This part ties the two rear landing legs together and carries the ground radar. Measure from its middle, on the centre line between the legs. On each leg a two-piece clamp offers a 22 mm round pocket, with its mouth at 177 mm and its floor at 207.7 mm. An M5 bolt crosses each pocket at 189.7 mm, square to the tube, running fore and aft and rising 14.6° toward the rear. The radar's two hangers sit under the tube at 44 mm either side, each on a vertical M5 bolt.

The legs splay by 6°. A 3 g landing at 108 kg tries to spread them and pulls on this part with about 150 N. The radar and its hangers weigh about half a kilogram. It gets wet with spray mix and is hosed down. We need 3,000 a year.

The clamps set the outside at 22 mm, so this is a stock tube job: 6061-T6 with a 1.5 mm wall, sawn, drilled and anodised against the spray mix. Through a pair of 5.5 mm bolt holes about 80 mm² of wall is left, and 150 N makes only 2 MPa there. Strength doesn't ask for more wall.

I saw it to 414 mm. Each end then stops 0.7 mm short of its pocket's floor, so a slightly long tube doesn't push the legs apart, and about 30 mm sits inside each clamp.

All four cross holes are 5.5 mm for M5. The clamp holes are at 189.7 mm and the radar holes at 44 mm. The two pairs are not square to each other: the radar bolts must hang vertical while the clamp bolts follow the raked legs, so they stand 14.6° off a right angle. The drill jig has to hold that angle, or the radar looks forward or back instead of down.

CAD program (build123d, mm):

```python
"""Rear cross tube. y runs along it from its middle. It is drawn turned 14.6° about y from how it sits on the legs: x follows the clamp bolts toward the rear, so here the radar bolts lean."""

import math
from collections import namedtuple
from functools import cache
from build123d import *

X, Y, Z = Vector(1, 0, 0), Vector(0, 1, 0), Vector(0, 0, 1)
SIDES = (-1, 1)
CUT = Mode.SUBTRACT
PITCH = {3: 0.5, 4: 0.7, 5: 0.8, 6: 1, 8: 1.25, 10: 1.5, 12: 1.75}  # ISO 261 coarse
REAR_Z = 543
CROSS_H = 70
BEAM_Y = 195
LEG_X, LEG_Z, RAKE, SPLAY = (-299, 288), REAR_Z - CROSS_H / 2, 14.5, 6
TEE_AT, CROSS_TUBE_D, TEE_FLOOR, TEE_BOLTS = (216, 313), 22, 19, (18, 37)  # down the front and the rear leg
Hole = namedtuple("Hole", "at along d depth thread sink ream", defaults=(0, 0, False))


def tan(degrees):
    return math.tan(math.radians(degrees))


def outline(points, plane=Plane.XY):
    """A face through the corners (u, v) or (u, v, radius)."""
    corners, ends, edges = [Vector(p[0], p[1]) for p in points], [], []
    for k, (p, here) in enumerate(zip(points, corners)):
        back, on = (corners[k - 1] - here).normalized(), (corners[(k + 1) % len(points)] - here).normalized()
        r, half = p[2] if len(p) > 2 else 0, math.radians(back.get_angle(on)) / 2
        ends.append((here + back * r / math.tan(half), here + (back + on).normalized() * (r / math.sin(half) - r), here + on * r / math.tan(half)) if r else (here,))
    for before, corner in zip(ends[-1:] + ends, ends):
        if (before[-1] - corner[0]).length > 1e-6:
            edges.append(Edge.make_line(before[-1], corner[0]))
        if len(corner) > 1:
            edges.append(Edge.make_three_point_arc(*corner))
    if sum(a.cross(b).Z for a, b in zip(corners, corners[1:] + corners)) < 0:
        return outline(points[::-1], plane)
    return plane * Face(Wire(edges))


def drill(holes):
    tools = []
    for h in holes:
        r = (h.d - PITCH[h.d] if h.thread else h.d) / 2
        wall = [(h.sink / 2, 0), (h.d / 2, (h.sink - h.d) / 2)] if h.sink else [(h.d / 2, 0)]
        wall += [(h.d / 2, h.thread), (r, h.thread)] if h.thread else []
        profile = outline([(0, 0), *wall, (r, h.depth), (0, h.depth + 0.6 * r)], Plane.XZ)
        tools.append(Plane(h.at, z_dir=h.along) * Solid.revolve(profile, 360, Axis.Z))
    add(tools, mode=CUT)


def leg_plane(end, side):
    """At the top of a leg: z up the leg, y square to the skid's plane."""
    return Plane(Pos(LEG_X[end > 0], side * BEAM_Y, LEG_Z) * Rot(side * SPLAY, 0, 0) * Rot(0, -end * RAKE, 0))


def tee_centre(end, side):
    return leg_plane(end, side).from_local_coords((0, 0, -TEE_AT[end > 0]))


HANGER_Y = 44


def cross_tube_holes(end):
    half = tee_centre(end, 1).Y
    down = (-Z).rotate(Axis.Y, math.degrees(math.atan(tan(RAKE) / math.cos(math.radians(SPLAY)))))
    hangers = [Hole(Y * s * HANGER_Y - down * CROSS_TUBE_D / 2, down, 5.5, 24) for s in SIDES]
    return [Hole((-CROSS_TUBE_D / 2, s * (half - TEE_BOLTS[1]), 0), X, 5.5, 24) for s in SIDES] + hangers * (end > 0)


def cross_tube(end):
    with BuildPart() as tube:
        with BuildSketch(Plane.XZ):
            Circle(CROSS_TUBE_D / 2)
            Circle(CROSS_TUBE_D / 2 - 1.5, mode=CUT)
        extrude(amount=math.floor(tee_centre(end, 1).Y - TEE_FLOOR), both=True)
        drill(cross_tube_holes(end))
    return tube.part


@cache
def make_rear_cross_tube():
    return cross_tube(1)


result = make_rear_cross_tube()
```
